This pin carries a swinging beam with two wheels on the side of a transfer vehicle. The beam is fixed to the pin, and the pin turns in the chassis. Datum: the beam's inner face, distances inboard from it.

- Chassis block: from 12 to 82 mm, with two PTFE-lined bushes of 45 mm bore. Their flanges stand out 2.5 mm from both faces of the block.
- Beam: 20 mm thick, bore 30 mm, held by an M16 screw of class 12.9 with 120 kN of preload; the screw comes from outboard, through a washer of 44 mm diameter, 12 mm thick, that bears on the beam.
- Inboard end: a 60 mm washer and an M12 bolt keep the pin in.
- Load: 8.1 kN upward from the wheels, up to 136 mm outboard of the datum, with 1.4 kN sideways, 127 mm below the pin's axis.
- Motion: ±3°, constantly, with about 0.5 mm of end play.
- Needed: 120 a year, for dusty halls.

The wheels overhang, so bending decides. The outer bush has its middle 24 mm inboard of the beam, so 8.1 kN at 160 mm and 1.4 kN at 127 mm bend the 45 mm pin at 165 MPa. I turn it from quenched and tempered 42CrMo4, which also holds the thread of the highly tightened M16 screw, and grind the journal.

A 78 mm collar, 9.5 mm thick, fills the space between bush flange and beam. Its width just keeps the joint closed. With 120 kN of preload it starts to open at 120 × (78² + 30²) / (8 × 78) = 1.34 kN m, and the wheels apply 1.28 kN m.

The spigot is 18 mm long in a 20 mm beam, so the screw clamps the beam and not the pin's end. The journal is 75.5 mm long over 75 mm of block and flanges, which gives the end play. The M16 thread is 36 mm deep.

The part in CadQuery (millimetres):

```python
"""Rocker pin. z = 0 is the beam's inner face, which is clamped to the collar; z points outboard, so distances inboard are negative."""

import math
import cadquery as cq

WELL_Y, WALL_T = 345, 8
WALL_Y = WELL_Y + WALL_T
BEAM_Y = 455
ROCKER_T = 20
ROCKER_TAP = 36
BLOCK_W = 70
ROCKER_PIN_D, ROCKER_SPIGOT_D, ROCKER_COLLAR_D, ROCKER_PLAY = 45, 30, 78, 0.5
BUSH_FLANGE_T = 2.5
ROCKER_COLLAR_T = BEAM_Y - ROCKER_T - WALL_Y - BLOCK_W - BUSH_FLANGE_T
SHAFT_TAP = 26
RUNNING = 0.04
SLIP = 0.02
G_QUARTER, G_QUARTER_PITCH = 13.16, 1.337  # ISO 228 G1/4


def turned(points):
    """(radius, z) points, revolved about z."""
    return cq.Workplane("XZ").polyline(points).close().revolve(360, (0, 0, 0), (0, 1, 0))


PITCH = {3: 0.5, 4: 0.7, 5: 0.8, 6: 1, 8: 1.25, 10: 1.5, 12: 1.75, 16: 2, 20: 2.5, 22: 1.5, 24: 2, G_QUARTER: G_QUARTER_PITCH}


def tap_drill(d, depth):
    """Diameter and full depth of the drilled hole under a blind thread."""
    return round(d - PITCH[d] + 0.01, 1), depth + 2 * PITCH[d]


def blind_hole(d, depth, point=140):
    """A drilled hole with its point, from z = 0 down."""
    return turned([(0, 0), (d / 2, 0), (d / 2, -depth), (0, -depth - d / 2 / math.tan(math.radians(point / 2)))])


def tapped_hole(d, depth):
    """A blind thread and its drilled hole, from z = 0 down."""
    drilled = blind_hole(*tap_drill(d, depth))
    return cq.Workplane("XY").circle(d / 2).extrude(-depth).union(drilled)


ROCKER_PIN_FROM, ROCKER_PIN_TO = -(ROCKER_COLLAR_T + 2 * BUSH_FLANGE_T + BLOCK_W + ROCKER_PLAY), ROCKER_T - 2

r, spigot, collar = (ROCKER_PIN_D - RUNNING) / 2, (ROCKER_SPIGOT_D - SLIP) / 2, ROCKER_COLLAR_D / 2
pin = (
    turned([(0, ROCKER_PIN_FROM), (r - 1, ROCKER_PIN_FROM), (r, ROCKER_PIN_FROM + 1), (r, -ROCKER_COLLAR_T),
            (collar, -ROCKER_COLLAR_T), (collar, 0), (spigot, 0),
            (spigot, ROCKER_PIN_TO - 1), (spigot - 1, ROCKER_PIN_TO), (0, ROCKER_PIN_TO)])
    .cut(tapped_hole(16, ROCKER_TAP).translate((0, 0, ROCKER_PIN_TO)))
    .cut(tapped_hole(12, SHAFT_TAP).rotate((0, 0, 0), (1, 0, 0), 180).translate((0, 0, ROCKER_PIN_FROM)))
)

result = pin
```
